A toothed belt drives a carriage along a beam, and fingers must not get in where it runs onto the pulley at either end. Take the pulley's axis and the front face of its 56 mm wide mounting plate as datum. The pulley's flanges are 36 mm across; it ends 22.5 mm in front of the plate, its axle up to 26. At one end the axle can be moved 4 mm either way along the beam for tensioning. The belt occupies 5 to 20 mm from the plate and leaves level, its two runs lying between 13.4 and 17.1 mm above and below the axis, to the right at one end and to the left at the other. The plate has two 4.5 mm holes, 27.1 below the axis and 10 to each side, reached from behind. The carriage's plate stops 45 mm from the axis; the end caps of its rail blocks, whose tops lie 26.6 below the axis, stop 39 mm from it. Eighty are needed yearly.

Both slits cut only the side wall where the belt leaves. Each is 7 mm high, which passes the belt with more than 1 mm to spare, and reaches 22 mm forward from the plate. Where the belt fills it, a finger stays out. The wall away from the belt is whole. Slits across the full width would let one shape serve both ends, but on that side they would stand open: ISO 13857 asks for 20 mm behind a slot of 7, and the turning flange is 13 mm in, and 9 with the pulley shifted. So the guard is printed in two mirrored forms, 40 of each. The program builds the one whose belt leaves to the right; BELT_SIDE = -1 gives the other.

The box is 54 mm wide and 30 deep, so it reaches 27 mm from the axis, within the 39 mm to the carriage's rail blocks. Its chamber is 46 wide, 40 high and 27.5 deep. With the pulley shifted by 4 mm, 1 mm is left at the side; above and below there are 2 mm, and 1.5 in front of the axle.

At 80 a year I print it in PETG. It lies on its front face, so chamber and slits open upward and need no supports. Below the chamber a 15 mm foot holds two M4 threaded inserts, in holes 5 mm across and 8 deep, for screws that come through the plate from behind.

The part in CadQuery (millimetres):

```python
"""Pulley guard. The plate's front face lies at y = -8, and the guard stands forward of it along -y; the pulley's axis is at x = 0, z = 93.1."""

import math
import cadquery as cq

LEAD_IN = 0.5
SADDLE_T = 8
END_T = 8
GUARD, GUARD_ROOM, GUARD_Z, GUARD_SLIT, GUARD_SCREWS = (54, 30), (46, 40, 27.5), (58, 116), (7, 22), (10, 66)
INSERT = (4, 5, 6)  # thread, hole, length
BELT_SIDE = 1  # the belt leaves to the right, along +x; -1 builds the mirrored form for the other end
CARRIAGE_H = 136
PULLEY_R = 20 * 5 / (2 * math.pi)  # 20 teeth, HTD 5M
BELT_Z = CARRIAGE_H / 2 + SADDLE_T + 1.168 + PULLEY_R  # height of the pulley's axis


def pm(size, about=0):
    return (about - size, about + size)


GUARD_BOLTS = [(x, GUARD_SCREWS[1]) for x in pm(GUARD_SCREWS[0])]

(w, deep), (room, room_high, room_deep), (low, high) = GUARD, GUARD_ROOM, GUARD_Z
plate_face = cq.Workplane("XZ", origin=(0, -END_T, 0))

# its slits cut only the side wall where the belt leaves; the other stays whole and keeps fingers from the flange
guard = (
    plate_face.moveTo(0, (low + high) / 2)
    .rect(w, high - low)
    .extrude(deep)
    .edges("|Y")
    .fillet(3)
    .faces("<Y")
    .chamfer(LEAD_IN)
    .copyWorkplane(plate_face)
    .moveTo(0, BELT_Z)
    .rect(room, room_high)
    .cutBlind(room_deep)
    .copyWorkplane(plate_face)
    .pushPoints([(BELT_SIDE * w / 4, z) for z in pm(PULLEY_R - 1, BELT_Z)])
    .rect(w / 2, GUARD_SLIT[0])
    .cutBlind(GUARD_SLIT[1])
    .copyWorkplane(plate_face)
    .pushPoints(GUARD_BOLTS)
    .circle(INSERT[1] / 2)
    .cutBlind(INSERT[2] + 2)
)

result = guard
```
